Two infrared diodes on a toy drone look for a hand beside it. Each needs a holder that aims its beam and stops light leaking sideways to a nearby receiver.

The datum is the pivot line across the holder. The frame has two upright cheeks, 6.2 mm apart and 1.1 mm thick, each with an arch of 1.0 mm radius centred on that line and open below. The holder is pushed in from above and must stay there through crashes. A saddle sloping 20° down toward the front supports it 3 mm under its axis, from 2.7 mm behind the pivot to 2.6 mm ahead. The frame's rim begins 6.3 mm ahead.

The diode has a 3.0 mm body, a 3.8 mm flange and 4.2 mm from flange to lens tip. It goes in from the rear, with its leads behind. Make 400,000 a year.

Black PP blocks stray light and gives enough to snap, so this is a small moulded tube, 6 mm across and 13.5 mm long. It lies on the sloping saddle, which sets the aim.

Two lugs, 1.8 mm thick and 7.4 mm across their ends, reach 0.6 mm into each cheek. They are ramped underneath to push the cheeks apart on the way in, and square on top so that they stay under the arches.

The diode presses into a 2.9 mm seat until its flange meets the shoulder at the seat's rear end. Its lens tip then lies 7.3 mm behind the mouth. With a 3.8 mm mouth, direct light from the tip leaves within about 15° of the axis (1.9 / 7.3). The throat widens forward, so one core pin can draw out of the front and another, stepped, out of the rear. The mould parts through the lugs.

The tube runs on 2 mm past that shoulder as a collar, 4.0 mm inside and 5.2 mm outside. Without it the diode's clear flange, 1 mm thick, would stay bare behind the tube and leak sideways. The collar ends 1 mm behind the flange, so light from the flange's back could still pass its edge at up to 76° from the axis (3.9 / 1). That last 1 mm is therefore filled round the legs with black neutral-cure silicone once the diode is in.

CAD program (CadQuery, mm):

```python
"""Emitter tube. The pivot line is the y axis; the tube lies along z with its mouth at +z, and +x is its underside."""

import math
import cadquery as cq

DRAFT = 1  # degrees, in the throat and the collar
RIB_DRAFT = 0.6  # degrees, on the tube's outside
LEAD_IN = 0.3
TUBE_D, TUBE_FRONT, TUBE_BACK, TUBE_BORE = 6, 5.5, 6, 3.8
TAIL_D, TAIL_L = 5.2, 2.4
COLLAR_BORE, COLLAR_L = 4, 2  # round the diode's flange; the room left behind it is filled with black silicone
TRUNNION_D = 1.8
TRUNNION_SPAN = 7.4
TRUNNION_RAMP = 1.1
DIODE_D = 3
DIODE_L = 4.2
DIODE_PRESS = 0.1
TUBE_STEP = DIODE_L - DIODE_D / 2 - TUBE_BACK  # where the diode's seat ends


def lean(height, angle=DRAFT):
    return height * math.tan(math.radians(angle))


def tube_room():
    """The emitter tube's bore: the collar round the diode's flange, the diode's seat, and the throat that narrows its beam."""
    seat = (DIODE_D - DIODE_PRESS) / 2
    return (
        cq.Workplane("XZ")
        .polyline([
            (0, -TUBE_BACK - COLLAR_L),
            (COLLAR_BORE / 2 + lean(COLLAR_L), -TUBE_BACK - COLLAR_L),
            (COLLAR_BORE / 2, -TUBE_BACK),
            (seat, -TUBE_BACK),
            (seat, TUBE_STEP),
            (TUBE_BORE / 2 - lean(TUBE_FRONT - TUBE_STEP), TUBE_STEP + 0.5),
            (TUBE_BORE / 2, TUBE_FRONT),
            (0, TUBE_FRONT),
        ])
        .close()
        .revolve(360, (0, 0), (0, 1))
    )


radius, half, span = TUBE_D / 2, TRUNNION_D / 2, TRUNNION_SPAN / 2
lugs = (  # ramped below to part the cradle's cheeks, square above to stay under their arches
    cq.Workplane("XY")
    .polyline([
        (-TRUNNION_D, -span),
        (half - TRUNNION_RAMP, -span),
        (half + 0.1, 0.05 - radius),
        (half + 0.1, radius - 0.05),
        (half - TRUNNION_RAMP, span),
        (-TRUNNION_D, span),
    ])
    .close()
    .extrude(TRUNNION_D, both=True)
    .intersect(cq.Workplane("XZ").circle(half).extrude(TUBE_D, both=True))
)
tube = (
    cq.Workplane("XZ")
    .polyline([
        (0, -TUBE_BACK - COLLAR_L),
        (TAIL_D / 2, -TUBE_BACK - COLLAR_L),
        (TAIL_D / 2 + lean(COLLAR_L, RIB_DRAFT), -TUBE_BACK),
        (radius - lean(TUBE_BACK - TAIL_L, RIB_DRAFT), TAIL_L - TUBE_BACK),
        (radius, 0),
        (radius - lean(TUBE_FRONT, RIB_DRAFT), TUBE_FRONT),
        (0, TUBE_FRONT),
    ])
    .close()
    .revolve(360, (0, 0), (0, 1))
    .faces(">Z")
    .edges()
    .fillet(LEAD_IN)
    .union(lugs)
    .cut(tube_room())
)

result = tube
```
